This part of a radiator's end bracket holds a tie-bar hook and a hand-push post beside the last cooling fin. Take the fin's top edge at its mid-plane as zero. The fin is 11.4 mm thick, runs through this part's plane below zero, and must not be touched, since its wall is thin. A supporting steel arm meets the inner face, centred 16 mm out and 31 mm up, with its lower edge about 20 mm up. On the outer face, the hook is 34 mm wide, centred 27 mm out, with an 8 mm rivet 22 mm below zero. The post's M6 screw passes 23 mm out and 100 mm up. The hook pulls sideways with 300 N, 10 mm below zero, and the post is pushed along the radiator with 300 N. We need 1,000 a year.

All its neighbours meet on two parallel faces, so a flat plate will do: 6 mm S235, cut by laser with both holes, 8.4 mm for the rivet and 6.6 mm for the screw.

The outline steps round the fin. Above it the plate is 52 mm wide. Below, it starts 8.7 mm out from the fin's mid-plane, which leaves 3 mm to the fin's face, and the step stays 3 mm above its edge. So the arm takes every load and the fin none.

The sideways pull on the hook is the worst case, since it bends the plate flatwise. With 30 mm up to the arm's lower edge, 300 N gives 9 Nm, and over 52 x 6 mm that is 29 MPa on average. The push on the post acts mostly in the plate's own plane, where it is far stiffer. The top and bottom corners are rounded to 4 mm.

CAD program (FreeCAD, mm):

```python
"""Upright."""

import FreeCAD as App
import Part
from FreeCAD import Vector

SHEET = 1.2
DEPTH = 4.5
FIN_GAP = 3  # the bracket puts no load on the fin's thin wall
UPRIGHT_T = 6
UPRIGHT_BACK = 8
UPRIGHT_FRONT = 44
UPRIGHT_UP = 112
UPRIGHT_DOWN = 75
HOOK_X = 27
RIVET_HOLE = 8.4
RIVET_Z = -22
SCREW_Z = 100
SCREW_HOLE = 6.6
POST_X = 23
CROWN = SHEET + DEPTH

back = CROWN + FIN_GAP
outline = Part.makePolygon([
    Vector(-UPRIGHT_BACK, FIN_GAP, 0),
    Vector(back, FIN_GAP, 0),
    Vector(back, 16 - UPRIGHT_DOWN, 0),
    Vector(HOOK_X, -UPRIGHT_DOWN, 0),
    Vector(UPRIGHT_FRONT, -UPRIGHT_DOWN, 0),
    Vector(UPRIGHT_FRONT, UPRIGHT_UP, 0),
    Vector(-UPRIGHT_BACK, UPRIGHT_UP, 0),
    Vector(-UPRIGHT_BACK, FIN_GAP, 0),
])
upright = Part.Face(outline).extrude(Vector(0, 0, UPRIGHT_T))

# upright edges at the bottom and top ends
corners = [e for e in upright.Edges
           if abs(e.CenterOfMass.z - UPRIGHT_T / 2) < 0.01
           and (abs(e.CenterOfMass.y + UPRIGHT_DOWN) < 0.01
                or abs(e.CenterOfMass.y - UPRIGHT_UP) < 0.01)]
upright = upright.makeFillet(4, corners)

rivet_hole = Part.makeCylinder(RIVET_HOLE / 2, UPRIGHT_T, Vector(HOOK_X, RIVET_Z, 0))
screw_hole = Part.makeCylinder(SCREW_HOLE / 2, UPRIGHT_T, Vector(POST_X, SCREW_Z, 0))
upright = upright.cut(rivet_hole).cut(screw_hole)

result = upright
Part.show(result)
```
